This piece ends a drone's arm and joins motor, landing foot and guard. The datum is the rotor axis at the mount's underside, x outward.

- Arm: square tube, bore 25.5 to 26.5 mm, ending at x = -29, its upper inner wall at height 25.4. Two M2.5 screws come down at (-44, ±9.7).
- Motor: a 16 mm tube rises through the mount; its flange below has four M3 threads on a 25 mm circle.
- Foot pod: four 2.2 mm screws from below, on a 38 mm radius at 45°. They pass through the mount and bite in the plastic cowl above, whose bosses stand on it at height 6.
- Guard: two 2.5 mm struts at ±75° to x, each with M3 screws at radius 31, heights 8.9 and 20.9.
- A 3 mm guide pin stands upright at x = 21.
- Rain may enter from above but must not reach the arm.
- Thrust 26 N, torque 0.8 N m, landing 400 N at x = 24. 120 a year.

Everything meets here at exact angles, so the mount is one piece of 6061-T6, milled from above, faced below and tapped across in a jig.

A 25.4 mm square spigot reaches 28 mm into the tube and is bonded. The two M2.5 screws draw it against the tube's upper wall, which sets the rotor upright, and pin the bond as well.

The middle is hollowed to a 3 mm floor and mostly 2 mm walls. A 2 mm wall across the tube's mouth shuts out rain, which leaves by a 6 mm drain.

Landing sizes the pod's lugs. The outer two take 190 N each, so a lug 6 mm wide and 6 mm high sees 190 N x 20 mm / 36 mm³, about 105 MPa.

Ears 4.5 mm thick give the struts a flat face and full M3 threads. The guide pin is pressed into a seat that ends in a step, which sets its depth.

CAD program (CadQuery, mm):

```python
"""Motor mount."""

from math import copysign, cos, radians, sin, sqrt

import cadquery as cq

ROTOR_R = 350  # centre to rotor axis
ARM_Z = 97
CLEAR = {2: 2.4, 2.2: 2.6, 2.5: 2.9, 3: 3.4}  # clearance holes by screw size
PITCH = {2: 0.4, 2.5: 0.45, 3: 0.5, 4: 0.7}
TUBE, TUBE_WALL = 28, 1
TUBE_TO = 321
TUBE_PLAY = 0.3  # room for epoxy round what is bonded into the tube, whose bore comes from 25.5 to 26.5
SPIGOT = TUBE - 2 * TUBE_WALL - 2 * TUBE_PLAY
TUBE_TOP = ARM_Z + TUBE / 2
MOUNT_H = SPIGOT
MOUNT_Z = TUBE_TOP - TUBE_WALL - MOUNT_H  # the spigot is drawn up against the tube's top wall, which sets the shaft square
MOUNT_R, MOUNT_WALL, MOUNT_FLOOR, MOUNT_CORNER, MOUNT_EDGE = 18, 2, 3, 4.5, 0.6
SPIGOT_TO, CHANNEL_W = -57, SPIGOT - 2 * MOUNT_WALL
DAM_X, DRAIN_X, DRAIN_D = TUBE_TO - ROTOR_R, -21, 6  # a wall shuts the tube against rain, which leaves by the drain and the pod's inlet
FOOT_HOLES, FOOT_TAP, FOOT_BOSS = [(-44, -9.7), (-44, 9.7)], 7, 6  # the screws that come down through the tube draw up the bonded spigot and pin it
EAR_T, EAR_R = 4.5, 36  # ears that carry the struts
EAR_HOLES = [(31, 93.5), (31, 105.5)]  # radius, height
LUG_R, LUG_H = 3, 6  # the outer two take a landing: 400 N a foot after a drop of 10 cm
POD_R = 38
POD_HOLES = [(x * POD_R / sqrt(2), y * POD_R / sqrt(2)) for x in (-1, 1) for y in (-1, 1)]
GUIDE_X = 21
GUIDE_D = 3
GUIDE_DEEP = 7
GUIDE_SEAT, GUIDE_CORE, GUIDE_STEP = GUIDE_D - 0.02, GUIDE_D - 0.2, MOUNT_H - GUIDE_DEEP + 0.2  # the pin is pressed down until its chamfer meets the step
STATOR_BORE = 16
FLANGE_PCD = 25
FLANGE_HOLES = [(FLANGE_PCD / 2 * cos(radians(a)), FLANGE_PCD / 2 * sin(radians(a))) for a in range(45, 360, 90)]
STRUT_ANGLE, STRUT_T = 75, 2.5


def polar(r, angle):
    return r * cos(radians(angle)), r * sin(radians(angle))


def posts(points, d, span, plane="XY"):
    """Round bosses at the points, between two heights over the plane."""
    return cq.Workplane(plane).workplane(offset=span[0]).pushPoints(points).circle(d / 2).extrude(span[1] - span[0])


def tapped_holes(points, d, mouth, length):
    """Blind threads, signed along z, with the core hole that runs on under the tap."""
    thread = posts(points, d, (mouth, mouth + length))
    core = posts(points, d - PITCH[d], (mouth, mouth + length + copysign(1.5 * PITCH[d], length)))
    return thread.union(core)


CENTRE = [(0, 0)]


def strut_plane(side):
    """The middle plane of a strut: x outward along it, y up."""
    out = cq.Vector(*polar(1, side * STRUT_ANGLE), 0)
    return cq.Plane(origin=(0, 0, 0), xDir=out, normal=out.cross(cq.Vector(0, 0, 1)))


def rounded(body, r, height):
    """The body's outline offset by r and back, which rounds its inner corners (r > 0) or its outer ones (r < 0)."""
    wire = body.faces("<Z").wires().val()
    wire = wire.offset2D(r)[0].offset2D(-r)[0]
    return cq.Workplane(obj=wire).toPending().extrude(height)


def mount_outline(with_lugs, height):
    spigot = (
        cq.Workplane()
        .center(SPIGOT_TO / 2, 0)
        .rect(-SPIGOT_TO, SPIGOT)
        .extrude(height)
        .edges("|Z and <X")
        .chamfer(MOUNT_EDGE)
    )
    guide = cq.Workplane().center(GUIDE_X / 2, 0).slot2D(GUIDE_X + GUIDE_D + 4, GUIDE_D + 4).extrude(height)
    outline = cq.Workplane().circle(MOUNT_R).extrude(height).union(spigot).union(guide)
    for side in (1, -1):
        ear = cq.Workplane().center(EAR_R / 2, side * (STRUT_T + EAR_T) / 2).rect(EAR_R, EAR_T).extrude(height)
        outline = outline.union(ear.rotate((0, 0, 0), (0, 0, 1), side * STRUT_ANGLE))
    if with_lugs:
        for angle in (45, -45):
            outline = outline.union(cq.Workplane().slot2D(2 * POD_R + 2 * LUG_R, 2 * LUG_R, angle).extrude(height))
    return rounded(outline, MOUNT_CORNER, height)


def mount_pocket():
    """The room round the bearing tube, up to the dam."""
    channel = (
        cq.Workplane()
        .workplane(offset=MOUNT_FLOOR)
        .center((DAM_X + MOUNT_WALL / 2) / 2, 0)
        .rect(-DAM_X - MOUNT_WALL / 2, CHANNEL_W)
        .extrude(MOUNT_H)
        .edges("|Z")
        .fillet(MOUNT_CORNER)
    )
    return posts(CENTRE, 2 * (MOUNT_R - MOUNT_WALL), (MOUNT_FLOOR, MOUNT_FLOOR + MOUNT_H)).union(channel)


def mount_channel():
    """The gap between the spigot's two prongs, drawn on past their ends."""
    start, end = SPIGOT_TO - 16, DAM_X - MOUNT_WALL / 2
    channel = (
        cq.Workplane()
        .center((start + end) / 2, 0)
        .rect(end - start, CHANNEL_W)
        .extrude(MOUNT_H)
        .cut(posts(FOOT_HOLES, FOOT_BOSS, (0, MOUNT_H)))
    )
    return rounded(channel, -MOUNT_CORNER, MOUNT_H)


mount = mount_outline(False, MOUNT_H).union(mount_outline(True, LUG_H))
for end in ("<Z", ">Z"):  # clear the corners of the tube's bore, and lead the spigot in
    mount = mount.faces(end).edges().chamfer(MOUNT_EDGE)
mount = (
    mount.cut(mount_pocket())
    .cut(mount_channel())
    .cut(posts(CENTRE, STATOR_BORE, (0, MOUNT_FLOOR)))
    .cut(posts([(DRAIN_X, 0)], DRAIN_D, (0, MOUNT_FLOOR)))
    .cut(posts(FLANGE_HOLES, CLEAR[3], (0, MOUNT_FLOOR)))
    .cut(posts(POD_HOLES, CLEAR[2.2], (0, LUG_H)))
    .cut(posts([(GUIDE_X, 0)], GUIDE_SEAT, (GUIDE_STEP, MOUNT_H)))
    .cut(posts([(GUIDE_X, 0)], GUIDE_CORE, (GUIDE_STEP - 1, MOUNT_H)))
    .cut(tapped_holes(FOOT_HOLES, 2.5, MOUNT_H, -FOOT_TAP))
)
for side in (1, -1):
    span = (-side * STRUT_T / 2, -side * (STRUT_T / 2 + EAR_T + 1))
    mount = mount.cut(posts([(r, z - MOUNT_Z) for r, z in EAR_HOLES], 3, span, strut_plane(side)))

result = mount
```
